Design the outer guard of a wafer robot's drum, 400 a year. It slides on from below and covers belts and motors.

Heights are from the base plate's underside, on which the robot stands on the bench; angles run anticlockwise from above.

- Base plate: 234.6 mm across, 12 thick, with M3 threads in its rim at 20, 110, 200 and 290 degrees, 6 mm high.
- Flange: a groove in its underside, 233.6 to 240 mm across, from 305 up to 308 mm.
- Frame posts, 25 mm wide, at 90, 229.5 and 310.5 degrees, reach 117.2 mm radius. Everything must pass a 245 mm deck hole.
- At 124 degrees, cable plugs of 53 x 15 and 39 x 15 mm enter at 42 and 62 mm height; a hose fitting and an earth terminal sit at 81 mm, 16 mm to either side.
- A screwdriver must reach trimmers at 165 degrees, 231 and 259 mm high. A lamp shows at 175 degrees, 286 mm.

The 70 mm column moves at 240 mm/s and displaces air, which must leave far below the wafers. The guard must be earthed and bear wiping with alcohol.

Between the posts at 117.2 mm radius and the deck hole at 122.5 mm there are 5.3 mm for play, wall and screw heads. A rolled sheet suits that. It is 5052-H32, 2 mm thick and 239 mm outside. M3 button heads on washers add about 2 mm, which leaves nearly 1 mm to the hole.

The blank is laser-cut flat, rolled, welded along one seam and powder coated in black. Over the base it has only 0.2 mm of play a side, and to the outer wall of the flange's groove 0.5 mm, so the seam is dressed flush inside and outside, and the inside stays uncoated. The tube runs from 0.5 to 307.5 mm, so the robot stands on its base and not on the sheet. Its top enters the flange's groove by 2.5 mm and needs no screws there. Four screws hold it to the base's rim, with serrated washers that bite through the coating for the earth.

The column pushes out 3848 mm² x 240 mm/s = 0.92 l/s. There are twelve vents of 7 mm, 33 mm above the foot. The one at 88.5 degrees has a post 1 mm behind it; the other eleven have 423 mm²: about 2.2 m/s at most.

One opening of 62 x 58 mm clears both plugs, the hose and the earth terminal. Three 8 mm holes serve trimmers and lamp.

The part in CadQuery (millimetres):

```python
"""Shell. z = 0 is its lower edge, 0.5 mm above the base plate's underside."""

import math
import cadquery as cq

CLEAR = {2: 2.4, 2.5: 2.9, 3: 3.4, 4: 4.5, 5: 5.5, 6: 6.6, 8: 9}
FLANGE_T = 19
FLANGE_TOP = 324
FLANGE_Z = FLANGE_TOP - FLANGE_T
SHELL_D, SHELL_T, SHELL_Z, SHELL_TOP = 239, 2, 0.5, 307.5
VENTS, VENT_D, VENT_SINK_D, VENT_Z, VENT_START = 14, 7, 9, 33, -91.5
SHELL_SCREW_ANGLES = (20, 110, 200, 290)
BASE_T = 12
PANEL_ANGLE = 124
PANEL_R = 106
OPENING_Z, OPENING_W, OPENING_H, OPENING_CORNER = 60, 62, 58, 4
BOARD_ANGLE = 168
BOARD_DROP = 58
TRIMMER_SPOTS, LAMP_SPOT, SERVICE_HOLE_D = [(-6, 12), (-6, -16)], (14, 39), 8  # trimmers and lamp, sideways and up from the middle of their circuit board; each is behind a hole in the shell


def polar(r, angle):
    return r * math.cos(math.radians(angle)), r * math.sin(math.radians(angle))


def radial(r, angle, z):
    """A place whose z axis points outward."""
    return cq.Workplane(cq.Plane(origin=(*polar(r, angle), z), xDir=(0, 0, -1), normal=(*polar(1, angle), 0)))


VENT_ANGLES = [a for a in (VENT_START + k * 360 / VENTS for k in range(VENTS)) if abs(a - PANEL_ANGLE) > 22]
SERVICE_HOLES = [(BOARD_ANGLE + math.degrees(math.asin(2 * u / (SHELL_D - SHELL_T))), FLANGE_Z - BOARD_DROP + v) for u, v in (*TRIMMER_SPOTS, LAMP_SPOT)]  # angle, height

shell = cq.Workplane("XY").circle(SHELL_D / 2).circle(SHELL_D / 2 - SHELL_T).extrude(SHELL_TOP - SHELL_Z)
for angle in VENT_ANGLES:
    # starts 1 mm outside the shell, where the 90 degree sink is 2 mm wider
    shell = shell.copyWorkplane(radial(SHELL_D / 2 + 1, angle, VENT_Z - SHELL_Z)).cskHole(VENT_D, VENT_SINK_D + 2, 90, 5)
for angle in SHELL_SCREW_ANGLES:
    shell = shell.copyWorkplane(radial(SHELL_D / 2 + 1, angle, BASE_T / 2 - SHELL_Z)).hole(CLEAR[3], 5)
for angle, z in SERVICE_HOLES:
    shell = shell.copyWorkplane(radial(SHELL_D / 2 + 1, angle, z - SHELL_Z)).hole(SERVICE_HOLE_D, 5)

# opening for the connections
opening = cq.Sketch().rect(OPENING_H, OPENING_W).vertices().fillet(OPENING_CORNER)
shell = shell.cut(radial(PANEL_R, PANEL_ANGLE, OPENING_Z - SHELL_Z).placeSketch(opening).extrude(20))

result = shell
```
